This plate is the backbone of a small ducted quadcopter: it carries everything else. Positions are from the craft's centre, x across and y to the tail.

- Four ducts stand on it, with M2 screws at x ±11.7, y ±29.1 and ±52.6.
- The ducts' air outlets, 34.9 mm in radius about x ±47.3, y ±40.8, must stay clear.
- Two camera brackets: M2 at x ±13.2, y -67.9. They have a step at y -70.5 that the plate must not touch.
- Two tail posts: M2 at x ±8.45, y 70.2. An antenna holder sits on the plate round them. It has a step at y 73 that the plate must not touch, and from the step a tongue reaches forward into the plate, 8.5 mm wide, with a round end at y 66.75.
- Circuit board: four M2 screws on the x and y axes, 18 mm out. A USB socket comes down at x 24.2 and must stay reachable.
- Load: 172 N mm of bending at full lift, shared with a top plate 24.5 mm away.
- Light, for dry use; 3,000 a year. The maker has no carbon-fibre laminate.

At full lift the plate sees 172 / 24.5 = 7 N along its length, which is under 1 MPa in any section that I leave. So 1.5 mm is enough for flight, and the outline can be cut back hard. I choose phenolic laminate, since carbon is not to be had; it also insulates under the circuit board. Routing suits an outline of this kind without a tool of its own.

Each duct screw sits in an ear of 2.3 mm radius. The screws are 37.5 mm from the rotor axis, so the ears end at 35.2 mm, just outside the outlet. Between them the plate narrows to a 16 mm waist. The front end stops at y -70.3, 0.2 mm short of the brackets' step. At the sides the plate reaches x 20.3, inside the USB socket.

Windows with 0.85 mm corners lighten the middle and the tail. Four extra holes on a 20 mm square take smaller standard boards.

CAD program (build123d, mm):

```python
"""Bottom plate."""

import math
from build123d import *

WHEELBASE, DIAGONAL_ANGLE = 125, 40.8
ROTOR_X = WHEELBASE / 2 * math.cos(math.radians(DIAGONAL_ANGLE))
ROTOR_Y = WHEELBASE / 2 * math.sin(math.radians(DIAGONAL_ANGLE))
LADDER_AIM = 41.7  # degrees from the x axis to the inward line from which a duct's screws are set out
PLATE = 1.5
M2_CLEAR = 2.2
SCREW_R = 37.5
INNER_BOSS = 23.4
OUTER_BOSS = 60


def polar(r, angle, centre=(0, 0)):
    return (centre[0] + r * math.cos(math.radians(angle)), centre[1] + r * math.sin(math.radians(angle)))


def flange_screw(angle):
    """Where a flange screw of the duct at +x, +y stands."""
    return polar(SCREW_R, 180 + LADDER_AIM + angle, (ROTOR_X, ROTOR_Y))


def both_sides(*points):
    return [(side * x, y) for x, y in points for side in (1, -1)]


def both_ends(*points):
    return [(x, end * y) for x, y in points for end in (1, -1)]


MID_SCREW, END_SCREW = flange_screw(-INNER_BOSS), flange_screw(-OUTER_BOSS)
NOSE_SCREW, TAIL_SCREW = (13.2, -67.9), (8.45, 70.2)
STACK_PITCH, SMALL_STACK_PITCH = 25.5, 20  # standard M2 board patterns
STACK_R = STACK_PITCH / math.sqrt(2)
EAR, WINDOW_R = 2.3, 0.85
CAGE_X, CAGE_PAD, NOSE_Y, NOSE_CORNER = 10, 5.7, -70.3, 0.4
FORK = [(0.8, -63.2, -9), (CAGE_X + NOSE_CORNER, NOSE_Y + NOSE_CORNER, NOSE_CORNER), (CAGE_X + CAGE_PAD - NOSE_CORNER, NOSE_Y + NOSE_CORNER, NOSE_CORNER), (11.7, -62, 4), (15.6, -55.9, -2)]
TAIL_NOTCH = (0, 71, -4.5)
TAIL = [(12.4, 57.6, -2.5), (13, 63.3, -3), (8.6, 67.6, 3), (9.1, 70.3, 2.5), (6.6, 70.8, 2), TAIL_NOTCH]
WAIST_X = 8
WAIST_R = 25
WAIST_CORNER = 2.5
WAIST_HALF = 6.5
BOTTOM_SIDE = [(15, 25.6, -2), (9.2, 20, 4), (15.7, 5.3, -2.5)]
CROSS = [(0, -3.6), (7.9, -8), (7.9, -2.6), (4, 0), (7.9, 2.6), (7.9, 8), (0, 3.6)]
BOTTOM_CHEVRON = [(0, 8.6), (9, 14), (9, 19.4), (0, 14.3)]
BOTTOM_SLOTS = ([(0, 23), (5, 26.2), (2.4, 30), (3.1, 35), (3.1, 40.5), (0, 39.3)], [(0, 43.3), (2.8, 45), (2.8, 49.5), (1.7, 53), (1.7, 60.5), (0, 61.8)])


def chain(circles):
    """The face inside a chain of circles and their tangents, given anticlockwise."""
    tangents = []
    for (x0, y0, r0), (x1, y1, r1) in zip(circles, circles[1:] + circles[:1]):
        outward = math.degrees(math.atan2(y1 - y0, x1 - x0) - math.acos((r0 - r1) / math.hypot(x1 - x0, y1 - y0)))
        tangents.append((polar(r0, outward, (x0, y0)), polar(r1, outward, (x1, y1))))
    with BuildSketch(mode=Mode.PRIVATE) as face:
        with BuildLine():
            for (start, end), (onward, _) in zip(tangents, tangents[1:] + tangents[:1]):
                line = Line(start, end)
                if math.dist(end, onward) > 1e-6:
                    TangentArc(end, onward, tangent=line % 1)
        make_face()
    return face.sketch


def mirrored(half):
    """A whole outline from its half at +x."""
    return half + [(-x, *rest) for x, *rest in reversed(half) if x]


def forward(rear):
    """The same stretch of outline at the other end of the craft."""
    return [(x, -y, *rest) for x, y, *rest in reversed(rear)]


def window(half):
    with BuildSketch(mode=Mode.PRIVATE) as face:
        Polygon(*mirrored(half), align=None)
        fillet(face.vertices(), WINDOW_R)
    return face.sketch


def waist(x):
    """The stretch beside a rear duct, from one screw's ear to the next."""
    inset = x + WAIST_CORNER + 0.55
    return [(*MID_SCREW, EAR), (inset, ROTOR_Y - WAIST_HALF, -WAIST_CORNER), (x + WAIST_R, ROTOR_Y, -WAIST_R), (inset, ROTOR_Y + WAIST_HALF, -WAIST_CORNER), (*END_SCREW, EAR)]


def plate(half, holes, windows=()):
    with BuildPart() as part:
        with BuildSketch():
            add(chain(mirrored(half)))
            for opening in windows:
                add(opening, mode=Mode.SUBTRACT)
        extrude(amount=PLATE, dir=(0, 0, 1))
        with Locations(*holes):
            Hole(M2_CLEAR / 2)
    return part.part


def centre_windows(chevron):
    return [window(CROSS), window(chevron), window(forward(chevron))]


STACK_SCREWS = [polar(STACK_R, 90 * k) for k in range(4)]

rear = BOTTOM_SIDE[::-1] + waist(WAIST_X)
holes = both_sides(NOSE_SCREW, TAIL_SCREW, *both_ends(MID_SCREW, END_SCREW, (SMALL_STACK_PITCH / 2, SMALL_STACK_PITCH / 2))) + STACK_SCREWS

result = plate(FORK + forward(rear) + [(STACK_R, 0, EAR)] + rear + TAIL, holes, centre_windows(BOTTOM_CHEVRON) + [window(slot) for slot in BOTTOM_SLOTS])
```
